Each of a phone gimbal's three motors turns on one of these shafts, and the wiring passes through it: 300,000 a year. Heights are in mm from the back of the motor's fixed base. Two ball bearings, bore 6 and width 3, start at -0.75 and 6.9, with a spacer between their inner rings. The aluminium rotor has a bore of 6.00 from 9.9 to 12.7 and must stay square and fast on the shaft. Beyond it, a hole of 8.2 diameter is free. A bought M6 x 0.5 nut, 1.8 high, bears on the lower bearing and clamps the stack against the rotor. Up to four cables, three of 1.1 and one of 0.7 diameter, lie in the shaft and twist by up to 345 degrees. Worst bending moment: 0.45 N m. Dry outdoor use.

The seats must be concentric and the part is a plain body of revolution, so it is turned from bar. Stainless 303 cuts freely and needs no coating that would spoil the bearing fit.

The four cables fill a circle of about 2.9 mm, and a 4 mm bore leaves them room to twist. The section modulus is then pi/32 x (6^4 - 4^4)/6 = 17 mm3, and 450 N mm gives 26 MPa, so bending is no problem for the thin wall.

Under the rotor the diameter grows to 6.01 mm for a press fit. A head 7.6 mm across and 0.7 mm high stops the rotor and takes the nut's pull, so the press fit doesn't have to. The thin wall sets how tight the fit may be: 0.03 mm of interference would press with about 150 MPa, which puts 2 x 150 x 6^2/(6^2 - 4^2) = 540 MPa on the bore, and annealed 303 yields at about 240 MPa. An interference of 0.01 mm gives 180 MPa and still holds over 0.6 N m against the motor's 0.05 N m. The upper limit for this diameter is 6.013 mm, which gives 234 MPa. The M6 x 0.5 thread covers the tail from -2.8 to 0 mm. The fine pitch leaves more wall over the bore. Both mouths of the bore are eased, because wire insulation rubs there.

The model, in OpenSCAD:

```openscad
// Motor shaft.
// Hollow for the harness; M6 x 0.5 at its tail, pressed into the bell under its head.

$fn = 96;

SLEEVE_H = 9.3;
SHAFT_D = 6;
SHAFT_BORE = 4;
SHAFT_END = -2.8;
SHAFT_HEAD_D = 7.6;
SHAFT_HEAD_H = 0.7;
SHAFT_PRESS = 0.01;      // a press over 0.013 would make the thin wall yield
FLANGE_W = 0.6;
BOSS_Z = SLEEVE_H + FLANGE_W;
EDGE = 0.3;
SHAFT_TIP = 0.35;
SHAFT_EASE = 0.2;
MOTOR_H = 12.7;

module motor_shaft() {
    r = SHAFT_D / 2;
    tight = (SHAFT_D + SHAFT_PRESS) / 2;
    bore = SHAFT_BORE / 2;
    top = MOTOR_H + SHAFT_HEAD_H;

    rotate_extrude()
        polygon([
            [bore, SHAFT_END + SHAFT_EASE],
            [bore + SHAFT_EASE, SHAFT_END],
            [r - SHAFT_TIP, SHAFT_END],
            [r, SHAFT_END + SHAFT_TIP],
            [r, BOSS_Z],
            [tight, BOSS_Z + 0.1],
            [tight, MOTOR_H],
            [SHAFT_HEAD_D / 2, MOTOR_H],
            [SHAFT_HEAD_D / 2, top],
            [bore + EDGE, top],
            [bore, top - EDGE]
        ]);
}

motor_shaft();
```
